The minute hand of a wall clock needs a nut to hold it on its shaft. It is the foremost point of the clock and sits at the centre of an open dial, so it should look finished.

Take the front of the hand as datum. An M2.5 x 0.45 stud stands 3 mm out of it. The hole in the hand is 3.8 mm across, with flats 2.9 mm apart, and the sheet round it is flat to 12.5 mm radius. The hand weighs about 4 g and is keyed to the shaft, so the nut only has to keep it seated. It is put on by finger at the end of the line, and an owner may take it off. Stay within 15 mm of the hand. We need 20,000 a year.

A plain hexagon nut would show the stud's end, so I make a closed, domed one. It is turned from free-cutting brass, seat and thread in the first chucking so that they are square to each other, and the dome in the second.

At 6.5 mm across it bears on a ring 1.35 mm wide outside the hand's hole. The height of 6 mm gives the fingers something to hold, and the upper half is rounded with a 3 mm radius.

The thread is 3.8 mm deep for a 3 mm stud, so the nut clamps the hand before the stud reaches the end. The drilled hole goes on to 4.6 mm to give the tap room, and 1.4 mm of brass closes the top.

The part in CadQuery (millimetres):

```python
"""Hand nut."""

import cadquery as cq

NUT_D, NUT_H, NUT_DOME, NUT_THREAD, NUT_PITCH, NUT_TAP, NUT_DRILL = 6.5, 6, 3, 2.5, 0.45, 3.8, 4.6

result = (
    cq.Workplane("XY")
    .circle(NUT_D / 2)
    .extrude(NUT_H)
    .faces(">Z")
    .edges()
    .fillet(NUT_DOME)
    .cut(cq.Workplane("XY").circle(NUT_THREAD / 2).extrude(NUT_TAP))
    .cut(cq.Workplane("XY").circle((NUT_THREAD - NUT_PITCH) / 2).extrude(NUT_DRILL))
)
```
